Four of these carry a small spindle unit above a base plate, leaving room below for its belt drive. The unit's 8 mm plate must sit 40 mm above the base and be located sideways by the legs, which stand at the corners of a 70 × 117 mm rectangle. Base and plate each have a reamed 8 mm hole, 3.5 mm deep, at every corner. An M5 screw passes down through plate and leg into the base on the same axis, and clamps with about 3 kN. The unit weighs under 3 kg and turns at 300 rpm, indoors. Yearly need: 40.

Height and sideways location both have to come from this one piece, so it is a spacer with a spigot at each end. It is turned from aluminium bar.

The shoulders are 40 mm apart and set the plate's height. Each spigot is 7.96 mm across, 0.04 mm under its hole, and 3 mm long, so it cannot touch the bottom of the 3.5 mm hole before the shoulder seats. A small chamfer helps it in.

The 5.3 mm bore clears the M5 screw and leaves a 1.33 mm wall in the spigot. The body is 12 mm across. Its shoulder therefore bears on π/4 × (12² − 8²) = 63 mm², and 3 kN gives 48 MPa, well below the alloy's yield of about 240 MPa. Both ends are alike, so the leg cannot be fitted upside down.

The model, in build123d:

```python
"""Spindle leg."""

from types import SimpleNamespace as Sizes
from build123d import *

CAB = Sizes(l=1100, w=680, under=125, top=915)
DECK = Sizes(t=20, corner=5)
DECK_Z = CAB.top + DECK.t
PLATE_T = 15
RISER = Sizes(t=15, h=75, window=100, window_z=(17, 60), window_r=8, dowels=(70, 250))
STATION_Z = DECK_Z + RISER.h + PLATE_T
SPACER_BORE = 5.3
SPINDLE_PLATE = Sizes(l=87, y=(80, 215), t=8, z=1065, legs=(70, (88, 205)), spacer=12, spigot=8, spigot_l=3, spigot_play=0.04)


def outline(points, plane=Plane.XY, inside=0, outside=0):
    """A polygon with a radius in its inside corners, where the cutter leaves one, and on its outside corners."""
    points = [tuple(p) for p in points]
    if sum(a[0] * b[1] - b[0] * a[1] for a, b in zip(points, points[1:] + points[:1])) < 0:
        points.reverse()
    with BuildSketch(plane) as shape:
        Polygon(*points, align=None)
        for a, b, c in zip(points[-1:] + points, points, points[1:] + points[:1]):
            radius = outside if (b[0] - a[0]) * (c[1] - b[1]) > (b[1] - a[1]) * (c[0] - b[0]) else inside
            if radius:
                fillet(shape.vertices().sort_by_distance((*b, 0))[0], radius)
    return shape.sketch


def turned(points):
    """Half of a round piece's section, as (diameter, z)."""
    return outline([(d / 2, z) for d, z in points], Plane.XZ)


p = SPINDLE_PLATE
high, d = p.z - STATION_Z, p.spigot - p.spigot_play
low = [(SPACER_BORE, -p.spigot_l), (d - 0.6, -p.spigot_l), (d, 0.3 - p.spigot_l), (d, 0), (p.spacer, 0)]
with BuildPart() as part:
    revolve(turned(low + [(across, high - z) for across, z in low[::-1]]))

result = part.part
```
